Beside the work table of a dispensing machine, a strip of desk 150 mm wide runs 615 mm forward from the column's front face, and on the right an axis motor with its mount stands there, up to 130 mm above the desk. This piece forms the front, top and rear edge of a long cover over that strip; two flat side sheets, each 1.5 mm thick, are welded to its edges. The outer one closes its whole length; the inner one ends 300 mm back along the top, since the motor reaches in from the table behind it, and from there the top's inner edge is free for 315 mm. Operators reach past it all day and may rest a tray on it with 50 N, glue drips on it, and both sides of the machine have one, so 400 are needed a year.

Front and top are one DC01 strip, 1.52 mm thick, so no seam faces the operator and glue wipes off. The strip is 132 mm wide. With the two side sheets the cover measures 135 mm, which fits the 150 mm available.

The top is 135 mm above the desk. Under the sheet that leaves 3.5 mm over the motor's mount. The front rises into the top through a nose of 50 mm outside radius, since sleeves and wrists pass here. So wide a curve is rolled; the other two corners are bent on the brake.

The free inner edge is too weak for the tray. Behind the inner sheet the top hangs from the outer sheet alone, since the rear lip ends well above the desk. With both taken as strips 315 mm long (I = 92 mm⁴), 50 N along the edge lowers it by 50 × 132² × (132 + 135) / (3 × 210 000 × 92) = 4.0 mm, and by more if the tray stands on the rear corner. Over the mount, close to the inner sheet's end, it sags less, but 3.5 mm is no safe margin. So a second inner sheet must be welded to this edge behind the motor, from 400 mm back as far as the column, and stand on the desk. Only 100 mm then stays free, held at both ends; even a 50 mm wide strip of the top, spanning that alone, sags just 0.3 mm under 50 N. This piece stays as it is.

Both ends finish in a 24 mm lip. The lower one turns back along the desk, and the rear one hangs down against the column. They hide the cut edges and keep the ends of the thin strip straight while the side sheets are welded on.

The model, in CadQuery:

```python
"""Side cover: x = 0 is the middle of its width, y = 0 its front face, 615 mm ahead of the column, and z = 0 the desk."""

import cadquery as cq

SKIN = 1.52
BEND_R = 2
COLUMN_Y = 880
COVER_W, COVER_H, COVER_Y, COVER_R, COVER_LIP = 135, 135, 265, 50, 24
COVER_L = COLUMN_Y - COVER_Y

width = COVER_W - 2 * SKIN
opening = cq.Workplane("XY").box(width, COVER_L, COVER_H - COVER_LIP, centered=(True, False, False))

result = (
    cq.Workplane("XY")
    .box(width, COVER_L, COVER_H, centered=(True, False, False))
    .edges("<Y and >Z")
    .fillet(COVER_R)
    .edges("(<Y and <Z) or (>Y and >Z)")
    .fillet(BEND_R + SKIN)
    .faces("<X or >X")
    .shell(-SKIN)
    .cut(opening.translate((0, COVER_LIP, 0)))
)
```
